Owners store our pool robot upside down, so it needs four small feet on top of its two handles. Each foot sits on a flat oval pad, 17.2 x 13.6 mm, in the middle of which is a hole, 7.0 mm at the mouth. It narrows by 0.6° a side and opens into the hollow grip about 13 mm down. Take the pad's face as zero. The handle's own highest point is 1.1 mm above it, and must stay at least 3 mm off the ground so that it isn't scratched.

The robot weighs 9.5 kg, so a foot carries about 23 N, or twice that on uneven paving. It should go in by hand and stay in when the robot is dragged. Sun, chlorine and hot paving are normal. We need 80,000 a year.

A foot that grips paving, spares the handle and goes in by hand is a job for rubber. EPDM stands sun, heat and chlorine, and it is pressed in a mould that parts under the cap.

The cap is half an ellipsoid, 16.4 x 12.6 mm, so it stays inside the pad's edge. It is 6.3 mm high. That leaves 5.2 mm over the handle's highest point, so it may flatten by about 2 mm before the 3 mm limit is reached. In EPDM of 70 Shore A, with a modulus of about 5.5 MPa, it flattens by about 0.9 mm under 23 N and 1.4 mm under twice that, so it must be ordered in that hardness. A soft grade would let the handle down too far.

The stem is 7 mm across and 9.5 mm long, with a tapered tip that finds the hole. Three rings stand 0.24 mm proud of it. Each has a long slope toward the tip and a short one toward the cap, so it slides in more easily than it comes out. The hole narrows with depth, which tightens the grip on the lower rings.

CAD program (CadQuery, mm):

```python
"""Handle button. A rubber foot for storing the cleaner upside down."""

import cadquery as cq

BUTTON_STEM = 7


def turned(*points):
    """A solid of revolution about z, from its half section: (radius, z)."""
    return cq.Workplane("XZ").polyline(points).close().revolve(360, (0, 0, 0), (0, 1, 0))


cap = cq.Workplane("XY").sphere(6.3, angle1=0)
stretch = cq.Matrix([[1.3, 0, 0, 0], [0, 1, 0, 0], [0, 0, 1, 0]])
button = cq.Workplane(obj=cap.val().transformGeometry(stretch))

r = BUTTON_STEM / 2
barbs = [point for z in (-2, -4.5, -7) for point in ((r, z + 0.4), (r + 0.24, z), (r, z - 1.6))]
button = button.union(turned((0, 0), (r, 0), *barbs, (r - 0.7, -9.5), (0, -9.5)))

result = button
```
